Rain must stay out of the breaker's side vents while air gets in from below. Design the hood's body; a separate steel lid closes its top.

Datum: the centre of the vent row, on the wall's outer face. The eight openings are 120 mm wide and 110 mm high, and span 1240 mm.

- The wall has 6.2 mm holes 717 mm to each side, 134 mm below and 96 mm above the datum.
- The lid falls outward at 27°. Its underside meets the wall 142 mm up, where it is seam welded. Its end lips are 1400 mm apart inside, hang 38 mm down and stop 3.6 mm short of the wall.
- A filter tray, 1396 mm long, 104 mm deep and 40 mm high, sits in the mouth with its underside 170 mm below the datum. M6 screws enter its ends 52 mm from the wall, 142 mm below the datum.

The breaker may extend 250 mm beyond the wall. Wind: 500 Pa. We build 600 a year.

Air should enter only from below, through the filter, so the body is a front and two cheeks with an open bottom. It is one strip of 2 mm S235, laser-cut and folded four times. It is welded to its lid, and both are powder coated together. Lid and wall stay bare along their seam, which is painted after welding.

The body is 1400 mm wide, to fit between the lid's lips, and stands 114 mm out. Its mouth of 1396 × 112 mm has about 1.5 times the vents' area, so it doesn't choke them. The lower edge hangs 119 mm below the openings. That hides them from slanting rain and leaves 75 mm above the tray for the air to turn.

The cheeks' upper edges follow the lid's 27° slope. A 6.6 mm hole in each lets the tray's screw through from outside.

Between the corner bends, the front's upper edge meets the lid's underside, 84 mm above the datum, and is welded to it along its whole length. An edge 2 mm lower would leave too wide a gap for a sound weld in 2 mm sheet. The corner bends do stay 2 mm lower, to clear the bends of the lid's lips. Beside the wall, a slot 3.6 mm wide and about 37 mm high stays open past each lip. Sealant closes both slots, and the small gap over each corner bend, once the hood is on the wall and its seam is painted.

The tray is as long as the mouth, and four layers of powder coat, about 0.08 mm each, make it 0.3 mm too long. The mouth can't grow between the lid's lips, so the tray's designer is asked to shorten the tray to 1393 mm. That gives it 2.7 mm of play.

Flanges 30 mm wide lie on the wall and take four 6 mm rivets. Wind suction on the front is 500 × 1.4 × 0.258 = 181 N, or 45 N a rivet.

CAD program (OpenSCAD, mm):

```openscad
// Hood. Stands on the wall at x = 0, open below.
// z = 0 is its lower edge, 174 mm below the datum.

$fn = 96;
eps = 0.01;

CLEAR_6 = 6.6;
RIVET_PLAY = 0.2;
HOOD_HALF = 700;
HOOD_OUT = 114;
HOOD_H = 258;
HOOD_SLOPE = 27;
HOOD_T = 2;
HOOD_LIP = 36;
HOOD_FLANGE = 30;
HOOD_RIVETS = [for (s = [-1, 1], z = [40, 270]) [s * (HOOD_HALF + 17), z]];
SCREEN_SCREW = [52, 32];  // out from the wall, up from the hood's edge

rise = tan(HOOD_SLOPE);
reach = HOOD_HALF + HOOD_FLANGE;
bend = 2 * HOOD_T;
top = HOOD_H + (HOOD_OUT - bend) * rise;

function xy(corner) = [corner[0], corner[1]];
function unit(v) = v / norm(v);

// The arc of radius r in a square corner p, from the side of a to the side of b.
function arc(p, a, b, r) =
    [for (i = [0 : $fn / 4])
        let (t = 360 * i / $fn)
        p + r * (a * (1 - sin(t)) + b * (1 - cos(t)))];

// A polygon of corners [u, v] or, where square, [u, v, radius].
module outline(corners) {
    n = len(corners);
    polygon([
        for (i = [0 : n - 1])
            let (
                p = xy(corners[i]),
                a = unit(xy(corners[(i + n - 1) % n]) - p),
                b = unit(xy(corners[(i + 1) % n]) - p)
            )
            each len(corners[i]) > 2 ? arc(p, a, b, corners[i][2]) : [p]
    ]);
}

// The section of the bent sheet: flanges on the wall, sides and front.
module folded(t, r) {
    outline([
        [t, -reach],
        [t, -HOOD_HALF, r],
        [HOOD_OUT, -HOOD_HALF, r + t],
        [HOOD_OUT, HOOD_HALF, r + t],
        [t, HOOD_HALF, r],
        [t, reach],
        [0, reach],
        [0, HOOD_HALF - t, r + t],
        [HOOD_OUT - t, HOOD_HALF - t, r],
        [HOOD_OUT - t, -HOOD_HALF + t, r],
        [0, -HOOD_HALF + t, r + t],
        [0, -reach]
    ]);
}

// What is cut away above the flanges, the sloping sides and the front.
module slope() {
    rotate([90, 0, 0])
        linear_extrude(2 * (reach + 1), center = true)
            polygon([
                [-1, top - HOOD_LIP],
                [bend, top - HOOD_LIP],
                [bend, top - HOOD_T],
                [HOOD_OUT - bend, HOOD_H + bend * rise - HOOD_T],
                [HOOD_OUT - bend, HOOD_H - HOOD_T],
                [HOOD_OUT + 1, HOOD_H - HOOD_T],
                [HOOD_OUT + 1, top + 1],
                [-1, top + 1]
            ]);
}

difference() {
    linear_extrude(top) folded(HOOD_T, HOOD_T);
    difference() {
        slope();
        // Between its corner bends, the front reaches up to the lid.
        translate([HOOD_OUT - bend, bend - HOOD_HALF, 0])
            cube([2 * bend, 2 * (HOOD_HALF - bend), HOOD_H]);
    }

    for (p = HOOD_RIVETS)
        translate([-eps, p[0], p[1]])
            rotate([0, 90, 0])
                cylinder(d = 6 + RIVET_PLAY, h = HOOD_T + 2 * eps);

    translate([SCREEN_SCREW[0], 0, SCREEN_SCREW[1]])
        rotate([90, 0, 0])
            cylinder(d = CLEAR_6, h = 2 * reach, center = true);
}
```
